Motors leave the works with a ground shaft end and an open seal lip that need protection until the customer fits a coupling. Measured from the shaft's tip, the shaft is 22 mm in diameter for 47 mm, then steps up to 28 mm. The motor's front face follows at 49 mm, with a 45 mm rubber seal set in it.

An 8 mm wide key starts 1 mm from the tip, is 35 mm long, and its top stands 14 mm from the axis. The cover should go on and come off by hand, stay on in transit, and not scratch the ground surface. It should also keep dust and knocks off the seal's lip. Nothing limits its size except the carton. We ship 20,000 a year.

LDPE is soft enough not to mark a ground shaft and stretches without cracking, so the cap holds by its own grip. It is injection moulded in one piece with walls of about 1 mm.

The bore is 0.4 mm under the shaft's diameter at the tip, a stretch of 1.8 %, and widens towards the mouth. Only the last stretch of the push is tight, and the taper lets the moulding leave its core.

At the open end the cap flares to 41 mm and stops 0.6 mm short of the motor's face, which covers the seal's lip without pressing on it. A ridge along the top makes room for the key, with about 3 mm above it, and blends into the barrel.

The gate is in the middle of the closed end, so the plastic fills evenly round the core. Its mark sits in a dimple 0.2 mm deep and doesn't stand proud.

The part in build123d (millimetres):

```python
"""Shipping cap, drawn on the shaft's axis with z running towards the motor and the key up, along y.

The shaft's tip is at z = -55 and the motor's front face at z = -6.
"""

from functools import cache
from build123d import *

SHAFT_D = 22
SHAFT_OUT = 55
KEY_W = 8
CAP_RIM_D, CAP_RIM_AT, CAP_NECK_AT, CAP_WALL, CAP_RIDGE = 41, -6.6, -12.5, 1, 18.2
CAP_BLEND, CAP_GATE_D, CAP_DIMPLE_D, CAP_DIMPLE = 1.2, 1.2, 2.6, 0.2
CAP_GRIP = 0.4  # on the diameter, at the tip
UP = (Align.CENTER, Align.CENTER, Align.MIN)
CUT = Mode.SUBTRACT


def both_sides(points):
    """A whole outline from its half right of the y axis."""
    return [*points, *((-x, y, *r) for x, y, *r in reversed(points))]


def outline(points, plane=Plane.XY):
    """A sketch through points (x, y) or (x, y, corner radius)."""
    if sum(a[0] * b[1] - a[1] * b[0] for a, b in zip(points, [*points[1:], points[0]])) < 0:
        points = points[::-1]
    with BuildSketch() as sketch:
        Polygon(*(p[:2] for p in points), align=None)
        for radius in {p[2] for p in points if len(p) > 2}:
            corners = [Vector(p[:2]) for p in points if p[2:] == (radius,)]
            fillet([v for v in sketch.vertices() if any((Vector(v) - c).length < 1e-4 for c in corners)], radius)
    return plane * sketch.sketch


def section(points):
    """A half section (radius, z) to revolve about z."""
    return outline(points, Plane.XZ)


CAP_TIP = -SHAFT_OUT - CAP_WALL - 0.2


@cache
def cap_room():
    """The cap's inside: it grips the shaft near the tip and clears the key."""
    r, rim = SHAFT_D / 2, CAP_RIM_D / 2 - CAP_WALL
    with BuildPart() as room:
        revolve(section([(0, CAP_RIM_AT), (rim, CAP_RIM_AT), (rim - 0.05, CAP_RIM_AT - 0.7), (r + 0.38, CAP_NECK_AT + 0.7, 1), (r - CAP_GRIP / 2, -SHAFT_OUT, 0.4), (0, -SHAFT_OUT)]), Axis.Z)
        w, top = KEY_W / 2 + 0.5, CAP_RIDGE - CAP_WALL + 0.4
        extrude(outline([(-w, 0), (-w, top, 0.8), (w, top, 0.8), (w, 0)], Plane.XY.offset(CAP_RIM_AT)), -SHAFT_OUT - CAP_RIM_AT, taper=0.55)
    return room.part


r, rim = SHAFT_D / 2 + CAP_WALL, CAP_RIM_D / 2
with BuildPart() as cap:
    revolve(section([(0, CAP_RIM_AT), (rim, CAP_RIM_AT), (rim - 0.05, CAP_RIM_AT - 1.3, 0.6), (r + 0.38, CAP_NECK_AT, 2), (r - 0.07, CAP_TIP, 0.6), (0, CAP_TIP)]), Axis.Z)
    # the ridge over the key, blended into the barrel
    w, top = KEY_W / 2 + 0.5 + CAP_WALL, CAP_RIDGE + 0.4
    ridge = both_sides([(r - 3, 0), (r - 3, r / 2 + 1.4), (w, r - 0.3, CAP_BLEND), (w, top, 1.2)])
    extrude(outline(ridge, Plane.XY.offset(CAP_RIM_AT)), CAP_TIP - CAP_RIM_AT, taper=0.55)
    with Locations((0, 0, CAP_TIP)):  # the gate's pip stands in a dimple
        Cone(CAP_DIMPLE_D / 2, CAP_DIMPLE_D / 2 - CAP_DIMPLE, CAP_DIMPLE, align=UP, mode=CUT)
        Cylinder(CAP_GATE_D / 2, CAP_DIMPLE, align=UP)
    add(cap_room(), mode=CUT)

result = cap.part
```
